- Right half of a pool cleaner's hollow valve body, which sends water to two tubes in turn. An opposite-hand half meets it on the centre plane.
- Datum: a point on the foot's vertical axis, 33 mm above the floor. The tubes' middle line rises from it at 44°; "along" is measured on that line.
- Tubes: 32 mm outside, 28 mm bore, 25.5 mm either side of the line, ends at 129 along.
- Flapper: 25° wedge, 38 mm wide, 4 mm nose radius centred at 107.5 along, 86 mm to its end, swings 13°. Its side cheeks are 5.5 mm thick.
- Inlet duct stops against a face at 27 along.
- Foot: round recess, 54.1 mm radius, floor 22.5 mm above the pool floor at the centre plane and rising 0.6° to either side. A 4 mm dowel stands on the centre plane, 60 mm from the foot's axis on the tubes' side, its top 26.6 mm above the pool floor.
- Collar slides over the end from 144 along.
- Weight box: bonded to the belly from 72 to 144 along, with a groove for a keel 4 mm wide and 1 mm high.
- Relief water for a 20 mm hole enters through the side.
- 57 l/min, 1 bar suction, repeated 0.34 N s knocks; chlorine, sun.
- 20,000 a year.

The waterways branch and curve, so they can only be cored from the centre plane. That makes this half an injection moulding parted on the seam, with one slide for the pocket around the tube sockets. ASA stands the sun.

The barrel wall is 3 mm. The tubes sit in sockets 22 mm deep against a shoulder with the same 28 mm bore, so there is no step at the joint. Just before it, though, the passage ends in a flat wall about 8 mm wide beside the bore, where leaves can catch. The passage must instead narrow evenly to the bore over its last 11 mm, and the pocket's floor must follow the slope 2.5 mm behind it, so that no thick corner is left to sink.

The seats are part of the moulding. Each has a window reaching 13.5 mm from the centre plane, which leaves a shoulder for the flapper's 5.5 mm cheek. The chamber gives the flapper 0.7 mm of play at each side, and the nose recess has a 4.5 mm radius.

The side port is a rounded triangle of about 30 x 21 mm, larger in area than the 20 mm relief hole it feeds. Tongues 1.2 mm wide and 0.8 mm high along back and belly locate the other half for bonding. Suction presses the seam shut.

The model, in CadQuery:

```python
"""Head right. The origin is on the pool floor, 33 mm under the brief's datum; z is up, and y = 0 is the centre plane."""

import cadquery as cq
from math import cos, degrees, radians, sin, tan

LEAN, AXIS_HEIGHT = 44, 33
TUBE_FRAME = cq.Location((0, 0, AXIS_HEIGHT), (0, 1, 0), 90 - LEAN)  # z along, x toward the belly
ALONG = cq.Vector(cos(radians(LEAN)), 0, sin(radians(LEAN)))
SIDE = cq.Plane((0, 0, AXIS_HEIGHT), ALONG, (0, -1, 0))  # x along, y toward the back
WALL = 2.5
DRAFT = 0.6
GLUE_GAP = 0.1
RUN_GAP = 0.3
DISC_TOP = 20
FLANGE_T = 3
GROOVE_PLAY = 0.5
FLANGE_BOTTOM = DISC_TOP + GROOVE_PLAY
FLANGE_TOP = FLANGE_BOTTOM + FLANGE_T
HEAD_BASE, HEAD_BASE_R, GATE_FLAT = FLANGE_TOP - 1, 54, 1.6  # the head stands in a recess
NECK_BOTTOM = 12.5
DOWEL_X, DOWEL_D = 60, 4  # clocks the head on the foot
TUBE_D, TUBE_WALL, TUBE_OFFSET = 32, 2, 25.5
TUBE_START = 129
TUBE_PLACES = [(-TUBE_OFFSET, 0), (TUBE_OFFSET, 0)]
SOCKET_R, BORE_R = TUBE_D / 2 + GLUE_GAP, TUBE_D / 2 - TUBE_WALL
KNEE, WAIST, COLLAR_START, HEAD_END = 26, 110, 144, 152
HEEL, HEEL_FLOOR = 27, FLANGE_TOP + 0.6  # the barrel's lower end: along, and above the floor
HOOD_STEP, THROAT_STEP, THROAT_STEP_DEPTH = 31, -27, 1.2
BARREL = [(-50, -28, 57.5, 35), (KNEE, 0, 57.5, 30.5), (WAIST, 0, 44.4, 29), (COLLAR_START, 0, 44, 28.6), (HEAD_END + 1, 0, 43, 27.6)]
THROAT = [(21, -56.5, 56.5, 57), (30, -52.5, 50.5, 49), (40, -45.5, 46.5, 41.5), (55, -35, 49.5, 33.5), (70, -25.5, 60, 29.5), (84, -14, 74, 26)]
HEAD_WALL, THROAT_WALL = 3, 3.5  # the throat's is measured level through its slope
OVAL = [(1, 0), (1, 1), (0.55, 1.1), (-0.55, 1.1), (-1, 1), (-1, 0)]  # control points of half a full oval
SPINE_H, KEEL_H, SPINE_HALF, KEEL_START = 2, 1, 2, 50
TONGUE_W, TONGUE_H = 1.2, 0.8
PORT_CORNERS, PORT_R = [(-4.5, 29.3), (16, 29.3), (2.5, 41)], 4.5
HOOD_ROOM = [(-40, 20), (-12, 26), (2, HOOD_STEP + WALL)]  # where the hood opens into the throat
HEAD_DEPTH = 60  # deeper than either half
SOCKET_WALL, POCKET_RIM, POCKET_HALF = 1.6, 1.8, 34  # the pocket round the tube sockets
FLAPPER_LENGTH, FLAPPER_WIDTH, FLAPPER_WEDGE, NOSE_R = 90, 38, 25, 4
PIVOT = 107.5
SWING = 13
SIDE_PLAY = 0.7
FLAPPER_R = FLAPPER_LENGTH - NOSE_R
CHAMBER_HALF = FLAPPER_WIDTH / 2 + SIDE_PLAY
RECESS_R = NOSE_R + RUN_GAP + FLAPPER_WIDTH / 2 * tan(radians(DRAFT))
SEAT_ANGLE = (FLAPPER_WEDGE + SWING) / 2 - degrees(RUN_GAP / FLAPPER_R)
WINDOW_FROM, WINDOW_TO, WINDOW_HALF = 31, PIVOT - 10, 13.5
SEAT_T, SHOULDER_T, GUIDE_T = 3.2, 1.5, 1.6
INLET_FRONT = -6.2
INLET_REAR = 44.3
INLET_HALF = 22.4
INLET_CORNER = 6


def slope(depth, draft=DRAFT):
    return depth * tan(radians(draft))


def drafted(plane, outline, depth, taper=DRAFT):
    """A drafted body on a wire in the plane's own coordinates, toward the plane's normal."""
    end = outline.offset2D(-slope(depth, taper), "intersection")[0].moved(cq.Location((0, 0, depth)))
    return cq.Workplane(obj=cq.Solid.makeLoft([outline, end], True).moved(cq.Location(plane)))


def prism(plane, corners, depth, radius=0, taper=DRAFT):
    """A drafted prism on a polygon, toward the plane's normal."""
    outline = cq.Wire.makePolygon([cq.Vector(x, y, 0) for x, y in corners], close=True)
    if radius:
        outline = outline.fillet2D(radius, outline.Vertices())
    return drafted(plane, outline, depth, taper)


def turned(profile):
    """A body of revolution about z, from (radius, height) corners."""
    return cq.Workplane("XZ").polyline(profile).close().revolve(360, (0, 0, 0), (0, 1, 0))


def oval(at, middle, height, width):
    """The right half of a full oval across the tubes."""
    side = cq.Edge.makeBezier([cq.Vector(height * u - middle, -width * v, at) for u, v in OVAL])
    return cq.Wire.assembleEdges([side, cq.Edge.makeLine(side.endPoint(), side.startPoint())])


def barrel(inset=0):
    """The right half of the barrel and the hood before it."""
    sections = [oval(at, middle, height - inset, width - inset) for at, middle, height, width in BARREL]
    return cq.Workplane(obj=cq.Solid.makeLoft(sections, True).moved(TUBE_FRAME))


def barrel_height(at):
    (a, _, high_a, _), (b, _, high_b, _) = next(pair for pair in zip(BARREL, BARREL[1:]) if at <= pair[1][0])
    return high_a + (high_b - high_a) * (at - a) / (b - a)


def throat(inset=0):
    """The right half of the trumpet that rises from the foot into the barrel."""
    sections = []
    for height, front, rear, width in THROAT:
        arc = cq.Edge.makeEllipse(
            (rear - front) / 2 - inset,
            width - inset,
            cq.Vector((front + rear) / 2, 0, height),
            cq.Vector(0, 0, 1),
            cq.Vector(1, 0, 0),
            180,
            360,
        )
        sections.append(cq.Wire.assembleEdges([arc, cq.Edge.makeLine(arc.endPoint(), arc.startPoint())]))
    base = cq.Workplane("XY").cylinder(4 * THROAT[-1][0], HEAD_BASE_R - 0.8 * inset).rotate((0, 0, 0), (0, 0, 1), 90)
    return cq.Workplane(obj=cq.Solid.makeLoft(sections)).intersect(base)


def level(at, height):
    """The point of the side view that lies so far along and so high above the floor."""
    return at, (height - AXIS_HEIGHT - at * ALONG.z) / ALONG.x


def seam_strip(side, inner, outer, start, end):
    """A strip along the barrel's back (side 1) or belly (-1), between two heights above its skin."""
    stations = (start, WAIST, end)
    return [(at, side * (barrel_height(at) + inner)) for at in stations] + [(at, side * (barrel_height(at) + outer)) for at in stations[::-1]]


def seam_tongues():
    """The tongues on the right half."""
    strips = []
    for side, rib, start in ((1, SPINE_H, KNEE), (-1, KEEL_H, KEEL_START)):
        middle, half = (rib - HEAD_WALL) / 2, TONGUE_W / 2
        outline = seam_strip(side, middle - half, middle + half, start + 5, COLLAR_START - 4)
        strips.append(cq.Workplane(SIDE).workplane(offset=-TONGUE_H).polyline(outline).close().extrude(TONGUE_H))
    return strips


def head_skin():
    """The right half of the head, solid."""
    far, nose = 70, BARREL[0][0] + 8
    # A shallow step runs along the throat, just before the heel
    toe = (HEEL_FLOOR - AXIS_HEIGHT - THROAT_STEP * ALONG.x) / ALONG.z
    cheek_step = prism(SIDE, [(toe, THROAT_STEP), (HEEL + 12, THROAT_STEP), level(HEEL + 12, HEEL_FLOOR)], HEAD_DEPTH)
    cheek_step = cheek_step.cut(throat(THROAT_STEP_DEPTH))
    # The base rim has a small flat in front for the gate
    base = [(-far, HEAD_BASE + (far + GATE_FLAT - HEAD_BASE_R) / tan(radians(LEAN))), (GATE_FLAT - HEAD_BASE_R, HEAD_BASE), (far, HEAD_BASE)]
    trumpet = (
        throat()
        .cut(cheek_step)
        .intersect(prism(cq.Plane.named("XZ"), [*base, (far, 2 * far), (-far, 2 * far)], HEAD_DEPTH))
    )
    # The barrel is cut off at the heel; above the step it runs on as the hood
    outline = [(nose, HOOD_STEP), (HEEL, HOOD_STEP), level(HEEL, HEEL_FLOOR), level(far, HEEL_FLOOR), (HEAD_END, -far), (HEAD_END, far), (nose, far)]
    skin = barrel().intersect(prism(SIDE, outline, HEAD_DEPTH)).union(trumpet)
    # Spine and keel carry the seam
    return (
        skin
        .union(prism(SIDE, seam_strip(1, -1, SPINE_H, KNEE + 0.5, COLLAR_START - 0.3), SPINE_HALF, taper=3))
        .union(prism(SIDE, seam_strip(-1, -1, KEEL_H, KEEL_START, COLLAR_START - 0.3), SPINE_HALF, taper=3))
    )


def seat_line(at, behind=0):
    """How far a valve seat, or a line behind it, stands from the middle."""
    return (RECESS_R + behind) / cos(radians(SEAT_ANGLE)) + (PIVOT - at) * tan(radians(SEAT_ANGLE))


def vee(start, depth):
    """The valve chamber: a wedge that ends in the recess for the flapper's nose."""
    touch = (PIVOT + RECESS_R * sin(radians(SEAT_ANGLE)), RECESS_R * cos(radians(SEAT_ANGLE)))
    outline = (
        cq.Workplane("XY")
        .moveTo(*touch)
        .lineTo(start, seat_line(start))
        .lineTo(start, -seat_line(start))
        .lineTo(touch[0], -touch[1])
        .threePointArc((PIVOT + RECESS_R, 0), touch)
        .close()
    )
    return drafted(SIDE, outline.val(), depth)


def head_hollow():
    """The waterways of the right half."""
    far, floor, shoulder = 66, HEEL + WALL, TUBE_START - SHOULDER_T
    apex, rib = PIVOT + RECESS_R + WALL, WALL / 2
    passage = [(PIVOT + 2, seat_line(PIVOT + 2, SEAT_T)), (apex, RECESS_R - 1), (apex + 1, rib), (shoulder, rib), (shoulder, far)]
    # A rib down the middle of each side guides the flapper
    guide = [(-PIVOT / 2, -GUIDE_T / 2), (1.5 * PIVOT, -GUIDE_T / 2), (1.5 * PIVOT, GUIDE_T / 2), (-PIVOT / 2, GUIDE_T / 2)]
    chamber = vee(floor, 40).cut(prism(SIDE, guide, 40, taper=-1).translate((0, -CHAMBER_HALF, 0)))
    # The passages behind the seats lead to the upper and the lower tube
    heel = [(far, -far), level(far - 14, HEEL_FLOOR + WALL), level(floor, HEEL_FLOOR + WALL), (floor, -seat_line(floor, SEAT_T))]
    rooms = (
        chamber
        .union(prism(SIDE, [(floor, far), (floor, seat_line(floor, SEAT_T)), *passage], 40, 1))
        .union(prism(SIDE, [*heel, *[(at, -up) for at, up in passage]], 40, 1))
        # Cored out under the hood
        .union(prism(SIDE, [*HOOD_ROOM, (HEEL, HOOD_STEP + WALL), (HEEL, far), (HOOD_ROOM[0][0], far)], 40))
        .intersect(barrel(HEAD_WALL))
    )
    intake = (
        throat(THROAT_WALL)
        .union(inlet_duct(-RUN_GAP))
        .intersect(prism(SIDE, [(-far, -far), (HEEL, -far), (HEEL, far), (-far, far)], HEAD_DEPTH))
    )
    hollow = rooms.union(intake).union(vee(HEEL - 2, CHAMBER_HALF))
    # A window in each seat leaves a shoulder for the flapper's cheek
    window = [(at, side * seat_line(at, SEAT_T + 2)) for side, at in ((1, WINDOW_FROM), (-1, WINDOW_FROM), (-1, WINDOW_TO), (1, WINDOW_TO))]
    hollow = hollow.union(prism(SIDE, window, WINDOW_HALF, taper=2))
    # Side port, tube sockets and the notch for the foot's dowel
    port = cq.Wire.makePolygon([cq.Vector(x, y, 0) for x, y in PORT_CORNERS], close=True).offset2D(PORT_R + slope(HEAD_DEPTH))[0]
    hollow = hollow.union(drafted(cq.Plane.named("XZ"), port, HEAD_DEPTH))
    socket = turned([(0, shoulder - 1), (BORE_R, shoulder - 1), (BORE_R, TUBE_START), (SOCKET_R, TUBE_START), (SOCKET_R, HEAD_END - 1),
                     (SOCKET_R + 0.4, HEAD_END + 0.5), (0, HEAD_END + 0.5)])
    for belly, _ in TUBE_PLACES:
        hollow = hollow.union(cq.Workplane(obj=socket.val().moved(TUBE_FRAME * cq.Location((belly, 0, 0)))))
    dowel = cq.Workplane("XY", origin=(DOWEL_X, 0, HEEL_FLOOR + 1)).cylinder(2 * WALL, DOWEL_D / 2 + GLUE_GAP)
    return hollow.union(dowel)


def socket_pocket(end=HEAD_END + 1):
    """Cores the right half out round the tube sockets, which stay whole."""
    floor, (last, _, height, width) = TUBE_START - SHOULDER_T + WALL, BARREL[-1]
    sections = [oval(at, 0, height - POCKET_RIM + slope(at - last), width - POCKET_RIM + slope(at - last)) for at in (floor, end)]
    sides = [(-POCKET_HALF, -HEAD_DEPTH), (POCKET_HALF, -HEAD_DEPTH), (POCKET_HALF, HEAD_DEPTH), (-POCKET_HALF, HEAD_DEPTH)]
    pocket = cq.Workplane(obj=cq.Solid.makeLoft(sections, True)).intersect(
        prism(cq.Plane.named("XY", (0, 0, floor)), sides, end - floor, taper=-DRAFT)
    )
    for x, y in TUBE_PLACES:
        radii = [SOCKET_R + SOCKET_WALL + slope(last - at) for at in (floor, end)]
        pocket = pocket.cut(cq.Workplane(obj=cq.Solid.makeCone(*radii, end - floor, cq.Vector(x, y, floor))))
    return cq.Workplane(obj=pocket.val().moved(TUBE_FRAME))


def make_head_right():
    half = head_skin().cut(head_hollow()).cut(socket_pocket())
    for tongue in seam_tongues():
        half = half.union(tongue)
    return half


def inlet_duct(inset):
    return (
        cq.Workplane("XY", origin=((INLET_FRONT + INLET_REAR) / 2, 0, NECK_BOTTOM))
        .sketch()
        .rect(INLET_REAR - INLET_FRONT - 2 * inset, 2 * (INLET_HALF - inset))
        .vertices()
        .fillet(INLET_CORNER - inset)
        .finalize()
        .extrude(80, taper=DRAFT)
    )


result = make_head_right()
```
